- Fills a 4 mm gap between the end of a torch bracket and the block that clamps the torch.
- The bracket's end face is 30 mm wide and 12 high; the block's face is larger. Both are flat aluminium.
- From the centre of the end face: two M5 screws at 7.5 mm left and right, and a 4 mm locating pin in the middle, all passing through the gap.
- Load: the screws' clamping, plus 150 N up or down at the torch, 29 mm from the bracket's end.
- Nothing may stick out past the bracket, where spatter would gather.
- 400 a year.

The screws must stay tight through knocks, so the filler has to be as stiff as its neighbours. Aluminium is; plastic would creep. Sheet of 4 mm gives the thickness with no machining, and a laser cuts outline and holes in one go.

I make it 26 by 11 mm, so it stays inside the 30 by 12 end face even when the holes' play shifts it a little. The height matters most, because it resists the torch's nodding: 150 N × 29 mm on 26 × 11² / 6 is about 8 MPa, small beside the screws' clamping.

The holes are Ø5.5 and Ø4.5. The pin locates the block directly in the bracket, so this piece needs no close fit. At least 2.5 mm of metal stays between holes and to the edges. Corners are rounded by 3 mm, and tumbling takes off the burr that would hold the faces apart.

CAD program (OpenSCAD, mm):

```openscad
// Clamp spacer.

$fn = 96;

clear_4 = 4.5;
clear_5 = 5.5;
block_screw_y = 7.5;
spacer = [26, 11, 4];
corner_r = 3;
eps = 0.01;

module spacer_plan() {
    difference() {
        offset(r = corner_r)
            square([spacer.x - 2 * corner_r, spacer.y - 2 * corner_r], center = true);
        circle(d = clear_4);
        for (x = [-block_screw_y, block_screw_y])
            translate([x, 0])
                circle(d = clear_5);
    }
}

linear_extrude(height = spacer.z)
    spacer_plan();
```
